A formed plastic hood shields the flight electronics on a drone's flat aluminium deck, and its flange has to be sealed against hosing and rain. The flange measures 330 x 220 mm and surrounds a hood of 298 x 176 mm with 24 mm corners. Twelve metal bushes, 5 mm in diameter, hold the flange down to 2 mm above the deck; from the hood's centre they stand at (±156; 0, ±85) and (0, ±78; ±102). Tanks begin 114 mm from the centre at front and rear. The hood comes off for service, so the seal should stay with it and work again; 100 are needed a year.

The flange is thin plastic and would bow between its screws over a hard seal. I take soft closed-cell foam, 3 mm thick, which the bushes let go down to 2 mm. That is a third of its height, and it stays the same however hard the screws are tightened. Glued to the hood, it comes off with it and goes back in the same place.

It covers the whole flange, 330 x 220 mm outside with a 298 x 176 mm window. The band is 16 mm wide at the sides and 22 at the ends, and it stays 4 mm clear of the tanks.

The twelve holes are 5.5 mm, so the foam doesn't catch under a bush. At least 4 mm of foam remains between each hole and the window. A laser cuts outline, window and holes from sheet in one go, without a die.

The part in CadQuery (millimetres):

```python
"""Cover gasket."""

import cadquery as cq

COVER_SPOTS = [(sx * 156, y) for sx in (1, -1) for y in (-85, 0, 85)] + [(x, sy * 102) for sy in (1, -1) for x in (-78, 0, 78)]
FOAM_T = 3
HOOD_SIZE = (298, 176)
HOOD_FLANGE = (330, 220)

HOOD_HOLE = 5.5

opening = cq.Workplane("XY").rect(*HOOD_SIZE).extrude(FOAM_T).edges("|Z").fillet(24)

result = (
    cq.Workplane("XY")
    .rect(*HOOD_FLANGE)
    .extrude(FOAM_T)
    .edges("|Z")
    .fillet(3)
    .cut(opening)
    .cut(cq.Workplane("XY").pushPoints(COVER_SPOTS).circle(HOOD_HOLE / 2).extrude(FOAM_T))
)
```
